- This flat link makes the palm of a prosthetic hand rock as the fingers close. It ties a moving pin to a fixed peg.
- Datum: the moving pin's axis.
- Moving pin: 3.0 mm, in a fork slot 2.2 mm wide.
- Fixed peg: 3.0 mm, hardened. It must sit 18 mm from the pin in the usual posture and 13.5 mm in a second one. The wearer's other hand changes posture without tools, and the peg must never leave the link.
- Load between pin and peg with 1 kg in the hand, either way: 60 N at 18 mm, 85 N at 13.5 mm.
- Motion: swings up to 75° round the peg in a stroke. Friction can roll the peg 2 mm sideways out of its seat.
- A light tension spring with 0.4 mm wire, up to 3.3 N, pulls on the end beyond the peg to keep it seated.
- 150 a year.

The link slides on a hardened peg and must stay thin, so it is hard stainless 301, laser cut at 1.9 mm. That leaves 0.15 mm on each side in the fork. The pin hole is reamed to 3.03 mm. The notches are milled to 3.04 mm, because a laser edge would wear and rattle.

Two notches give the two distances. Their flanks are arcs round the pin hole, square to the pull, so the load does not push the peg out. They stand 2.3 mm over the peg's centre, more than the 2 mm it can roll. A strip 1.5 mm wide closes both notches into one window, and the peg stays captive while it is moved across.

In the far notch the pull passes under the near one, where 2.24 mm of metal remains. Even if the closing strip carried nothing, 60 N would give about 100 MPa there. On the same terms, 85 N in the near notch bends that metal harder: about 160 MPa, or 260 MPa with the peg rolled 2 mm up. Hard 301 yields far above that. The tail ends in a 1.6 mm eye for the spring, and gives a fingertip something to push.

CAD program (build123d, mm):

```python
"""Reaction link. The outer notch gives the usual posture; the inner one tips the hand 12 degrees forward, to pick up small things.
A fingertip pushes the tail down and frees the peg, which a keeper over both notches holds captive."""

import math
from build123d import *

LINK_PIN_D = 3
NOTCHES = (13.5, 18)
NOTCH_OFF = 1.5
NOTCH_FLANK = 2.3  # over the peg's centre; in a stroke the peg can roll 1.4 up the outer notch and 2 up the inner one
PLAY = 0.03
PEG_D = 3
REACTION_T, REACTION_R, KEEPER_W, SPRING_EYE_D, NOTCH_PLAY = 1.9, 2.6, 1.5, 1.6, 0.04
REACTION_BACK, REACTION_BELLY, REACTION_END = (6.5, -12, -10), (17, 0.6, 3), (25.5, 0, 2.1)
REACTION_KNEE, REACTION_NECK = (22.3, 3.5, -1.4), (6.6, 4.9, -2.3)


def polar(length, angle, start=(0, 0)):
    return (start[0] + length * math.cos(math.radians(angle)), start[1] + length * math.sin(math.radians(angle)))


def heading(a, b):
    return math.degrees(math.atan2(b[1] - a[1], b[0] - a[0]))


def belt(*wheels):
    """The face inside a belt that runs anticlockwise round wheels (x, y, r). One of negative r presses in from outside."""
    runs = []
    for (*a, ra), (*b, rb) in zip(wheels, wheels[1:] + wheels[:1]):
        out = heading(a, b) - math.degrees(math.acos(round((ra - rb) / math.dist(a, b), 9)))
        runs.append((polar(ra, out, a), polar(rb, out, b), out))
    edges = []
    for (_, start, before), (end, onward, after), (*centre, r) in zip(runs[-1:] + runs, runs, wheels):
        wrap = (after - before) % 360 if r > 0 else -((before - after) % 360)
        if math.dist(start, end) > 1e-4:
            edges.append(Edge.make_three_point_arc(start, polar(r, before + wrap / 2, centre), end))
        if math.dist(end, onward) > 1e-4:
            edges.append(Edge.make_line(end, onward))
    return Face(Wire(edges))


CUT = Mode.SUBTRACT


def layer(sketch, z0, z1, mode=Mode.ADD, on=Plane.XY):
    extrude(on.offset(z0) * sketch, amount=z1 - z0, dir=on.z_dir, mode=mode)


def spun(profile, at=(0, 0), mode=Mode.ADD, on=Plane.XY):
    """A turned shape of corners (diameter, z), about an axis through at."""
    side = Plane(origin=on.from_local_coords(at), x_dir=on.x_dir, z_dir=-on.y_dir)
    revolve(Face(Wire.make_polygon([side.from_local_coords((d / 2, z)) for d, z in profile])), Axis(side.origin, on.z_dir), mode=mode)


def hole(d, at, mouth, end, lead=0, point=0, on=Plane.XY):
    """A hole from mouth to end, with a 45 degree lead-in or countersink, and the point of a drill of that diameter."""
    way = math.copysign(1, end - mouth)
    start = [(d + 2 * lead, mouth), (d, mouth + way * lead)] if lead else [(d, mouth)]
    floor = [(point, end)] if 0 < point < d else []
    spun([(0, mouth), *start, (d, end), *floor, (0, end + way * 0.3 * point)], at, CUT, on)


NOTCH_AT = [(math.sqrt(n**2 - NOTCH_OFF**2), NOTCH_OFF) for n in NOTCHES]


def notch_window(stock=0):
    """Two notches, whose flanks are arcs round the moving pin's hole, square to the pull, and the way from one to the other. It is milled."""
    r, crest = (PEG_D + NOTCH_PLAY) / 2, NOTCH_OFF + NOTCH_FLANK
    (near, far), way, r = NOTCHES, crest + r, r - stock
    on = lambda radius, up: (math.sqrt(radius**2 - up**2), up)
    return belt((0, 0, r - near), (*NOTCH_AT[0], r), (0, 0, near + r), (*on(near + r, way - r), 0), (*on(far - r, way - r), 0),
                (0, 0, r - far), (*NOTCH_AT[1], r), (0, 0, far + r), (*on(far, way), r), (*on(near, way), r))


stock = 0

r = (PEG_D + NOTCH_PLAY) / 2
up = NOTCH_OFF + NOTCH_FLANK + r
keeper = [(math.sqrt(notch**2 - up**2), up, r + KEEPER_W) for notch in NOTCHES[::-1]]
with BuildPart() as link:
    layer(belt((0, 0, REACTION_R), REACTION_BACK, REACTION_BELLY, REACTION_END, REACTION_KNEE, *keeper, REACTION_NECK), 0, REACTION_T)
    layer(notch_window(stock), 0, REACTION_T, CUT)
    hole(LINK_PIN_D + PLAY, (0, 0), 0, REACTION_T)
    hole(SPRING_EYE_D, REACTION_END[:2], 0, REACTION_T)

result = link.part
```
